This pinion drives the output wheel of a steering servo, the most heavily loaded mesh in it. Sizes in millimetres along its axis, from the end that carries its own driving wheel.
- Driving wheel: aluminium, 1.45 thick, from 0 to 1.45. Its hole has nine tooth spaces, module 0.4, 25°, shift +0.35, cut off at 3.785 across and bored out to 2.95. It must be held centred and without slip.
- Output wheel: aluminium, 34 teeth, module 0.4, 25°, shift -0.35, axis 8.6 away, from 1.9 to 5.2. Ratio 34:9. It is already in place when this pinion is slid down beside it.
- Fixed steel pin, 1.5 across, right through; the pinion runs on it in grease at up to 380 rpm.
- Another gear runs against the far end, at 5.2.
- Output torque at stall: 0.45 N m.

We need 50,000 a year.

At stall the teeth carry 450 N mm / 6.8 mm = 66 N, and each of the nine meets the output wheel almost four times per turn of that wheel. That calls for steel: 42CrMo4 as sold, turned, reamed and hobbed.

I let the teeth run the full 5.2 mm. Over the first 1.45 mm they are turned down to 3.8 mm and become stubs that fill the wheel's hole. The torque there is 450 x 9/34 = 119 N mm, about 71 N shared by nine stubs. Their tips are 0.015 mm tight, which centres the wheel.

The bore is 1.53 mm. The grip closes it by an estimated 0.005 mm, so it still runs free on the pin and needs no second reaming. Between bore and tooth root there is 0.68 mm of steel.

A 0.3 mm chamfer on the far ends of the teeth finds the output wheel's gaps at assembly. Countersinks at both ends of the bore help it onto the pin.

The part in CadQuery (millimetres):

```python
"""Third pinion."""

import math
import cadquery as cq

LEAD_IN = 0.3
COARSE = 0.4
SLOW_SHIFT = 0.35
PINION_LASH = 0.015
TOPPING = 0.25  # modules off the diameter of each pinion, which leaves its teeth a land
THIRD_PINION = (9, COARSE, 25, SLOW_SHIFT, PINION_LASH)  # count, module, angle, shift, backlash
PASSING = 0.45
THIRD_FACE = 1.45
OUTPUT_FACE = 3.3
CENTRE_PIN_D = 1.5
PIN_PLAY = 0.03
TOOTH_BREAK = 0.1

teeth = THIRD_PINION
face = OUTPUT_FACE + PASSING
collar_d, collar_l = 3.8, THIRD_FACE
bore = CENTRE_PIN_D + PIN_PLAY
lead = LEAD_IN  # length of the cone that finds the mesh


def polar(radius, degrees):
    return radius * math.cos(math.radians(degrees)), radius * math.sin(math.radians(degrees))


def tip_d(teeth):
    count, module, _, shift, _ = teeth
    return module * (count + 2 + 2 * shift - (TOPPING if count < 12 else 0))


def root_d(teeth):
    count, module, _, shift, _ = teeth
    return module * (count - 2.5 + 2 * shift)


def gear_outline(teeth):
    """Involute teeth, the first on +x."""
    count, module, degrees, shift, backlash = teeth
    angle, pitch_r = math.radians(degrees), module * count / 2
    base_r, root_r, tip_r = pitch_r * math.cos(angle), root_d(teeth) / 2, tip_d(teeth) / 2
    thickness = module * (math.pi / 2 + 2 * shift * math.tan(angle)) - backlash

    def half_tooth(r):
        pressure = math.acos(min(base_r / r, 1))
        return math.degrees(thickness / (2 * pitch_r) + math.tan(angle) - angle - math.tan(pressure) + pressure)

    start_r, pitch = max(base_r, root_r), 360 / count
    middle_r = (start_r + tip_r) / 2
    outline = cq.Workplane("XY").moveTo(*polar(root_r, -half_tooth(root_r)))
    for i in range(count):
        centre = i * pitch
        if start_r > root_r:
            outline = outline.lineTo(*polar(start_r, centre - half_tooth(start_r)))
        outline = (
            outline
            .threePointArc(polar(middle_r, centre - half_tooth(middle_r)), polar(tip_r, centre - half_tooth(tip_r)))
            .threePointArc(polar(tip_r, centre), polar(tip_r, centre + half_tooth(tip_r)))
            .threePointArc(polar(middle_r, centre + half_tooth(middle_r)), polar(start_r, centre + half_tooth(start_r)))
        )
        if start_r > root_r:
            outline = outline.lineTo(*polar(root_r, centre + half_tooth(root_r)))
        outline = outline.threePointArc(polar(root_r, centre + pitch / 2),
                                        polar(root_r, centre + pitch - half_tooth(root_r)))
    return outline.close()


def half_section(*corners):
    """The section of a round piece, as (diameter, height) corners, ready to revolve about z."""
    return cq.Workplane("XZ").polyline([(d / 2, z) for d, z in corners]).close()


def tip_chamfer(face_d, face_z, rim_d, rim_z):
    """The ring that is taken off the ends of teeth, from a diameter on their end face to a height on their tips."""
    outside = 2 * rim_d - face_d
    section = half_section((face_d, face_z), (outside, face_z), (outside, 2 * rim_z - face_z))
    return section.revolve(360, (0, 0, 0), (0, 1, 0))


length, tip = collar_l + face, tip_d(teeth)
around_collar = half_section(
    (collar_d - 2 * TOOTH_BREAK, 0), (tip + 1, 0), (tip + 1, collar_l),
    (collar_d, collar_l), (collar_d, 2 * TOOTH_BREAK),
).revolve(360, (0, 0, 0), (0, 1, 0))

result = (
    gear_outline(teeth)
    .extrude(length)
    .cut(around_collar)
    .cut(tip_chamfer(tip - 2 * lead, length, tip, length - lead))
    .faces(">Z").workplane(origin=(0, 0, 0))
    .hole(bore)
    .edges("%CIRCLE")
    .edges(cq.selectors.BoxSelector((-1, -1, -1), (1, 1, length + 1), boundingbox=True))
    .chamfer(LEAD_IN / 2)
)
```
